- Double gear in a toy's drive: takes power from a fast pinion and hands it to a slow wheel. 100,000 a year.
- Datum: the shaft's axis, and the face of the collar against which the gear stops. Distances run from that face towards the gear.
- Shaft: steel, 2.0 mm, knurled at the seat; collar 2.8 mm across. The gear must turn with it.
- Driving pinion: 9 teeth, shift +0.3, 609 rpm, from −0.3 to 2.3 mm.
- Driven wheel: 32 teeth, shift −0.3, 48 rpm, from 2.5 to 4.5 mm.
- Both meshes: module 0.5, 20°, centres 10.25 mm, set to within 0.1 mm.
- A housing wall stands 4.9 mm from the collar, and the shaft floats 0.2 mm each way.
- Torque up to 2 mN·m at 171 rpm; dry, no grease.

At module 0.5, centres of 10.25 mm mean 41 teeth in each mesh. The neighbours so leave 32 teeth for the driven side of this gear and 9 for its pinion, a ratio of 3.56 each time.

I mould both in one piece of acetal, which runs dry against its mates. A separate pinion would need its own grip on a 2 mm shaft. The wheel takes the first 2.0 mm from the collar. The pinion takes the next 2.6 mm, covers the driven wheel's whole face, and ends 0.3 mm from the housing, more than the float.

The pinion's profile is shifted by +0.3, which thickens its roots, and the wheel's by −0.3, which keeps the centres. At 2 mN·m the pinion's teeth carry 2 / 2.25 = 0.9 N.

The bore is 1.98 mm for a light press on the knurl, with a lead-in on the collar side, where the shaft enters. Under the pinion's roots 0.8 mm of wall remains.

The part in FreeCAD (millimetres):

```python
"""Output gear. The shaft's axis is z. The pinion's free end lies at z = 0, and the wheel's face that stops on the collar at z = 4.6."""

import math
import FreeCAD as App
import Part
from FreeCAD import Vector

LEAD_IN = 0.3
STEEL_GRIP = 0.01
MODULE, PINION_TEETH, WHEEL_TEETH = 0.5, 9, 32
PINION, WHEEL = (PINION_TEETH, 0.3, 0.94, 0.04), (WHEEL_TEETH, -0.3, 1.0, 0.1)      # teeth, shift and addendum in modules, thinning
PINION_FACE = 2.6
WHEEL_FACE = 2.0
SHAFT = 2.0


def polar(radius, angle):
    return radius * math.cos(math.radians(angle)), radius * math.sin(math.radians(angle))


def bore(top, d, depth, lead_in=LEAD_IN * 0.7, clear=0.3):
    profile = [(0, -clear), (d / 2 + lead_in, -clear), (d / 2 + lead_in, 0), (d / 2, lead_in), (d / 2, depth), (0, depth)]
    points = [Vector(r, 0, top - distance) for r, distance in profile]
    face = Part.Face(Part.makePolygon(points + points[:1]))
    return face.revolve(Vector(0, 0, 0), Vector(0, 0, 1), 360)


def steel_seat(top, d, depth):
    return bore(top, d * (1 - STEEL_GRIP), depth)


def spur(teeth, shift, addendum, thinning, start, width):
    """Involute teeth of 20 degrees, with the first tooth on +x."""
    pitch = MODULE * teeth / 2
    base, root, tip = pitch * math.cos(math.radians(20)), pitch + MODULE * (shift - 1.25), pitch + MODULE * (shift + addendum)
    thick = MODULE * (math.pi / 2 + 2 * shift * math.tan(math.radians(20))) - thinning

    def involute(r):
        a = math.acos(min(base / r, 1))
        return math.tan(a) - a

    def half(r):
        return math.degrees(thick / (2 * pitch) + involute(pitch) - involute(r))

    radii = [max(base, root), (max(base, root) + tip) / 2, tip]
    edges = []
    for k in range(teeth):
        def at(r, a):
            return Vector(*polar(r, 360 * k / teeth + a), start)

        rise, fall = [at(r, -half(r)) for r in radii], [at(r, half(r)) for r in reversed(radii)]
        if root < base:
            edges.append(Part.makeLine(at(root, -half(root)), rise[0]))
        edges.append(Part.Arc(*rise).toShape())
        edges.append(Part.makeLine(rise[-1], fall[0]))
        edges.append(Part.Arc(*fall).toShape())
        if root < base:
            edges.append(Part.makeLine(fall[-1], at(root, half(root))))
        edges.append(Part.makeLine(at(root, half(root)), at(root, 360 / teeth - half(root))))
    return Part.Face(Part.Wire(edges)).extrude(Vector(0, 0, width))


gear = spur(*PINION, 0, PINION_FACE)
gear = gear.fuse(spur(*WHEEL, PINION_FACE, WHEEL_FACE)).removeSplitter()
gear = gear.cut(steel_seat(PINION_FACE + WHEEL_FACE, SHAFT, 6))

result = gear.removeSplitter()
Part.show(result)
```
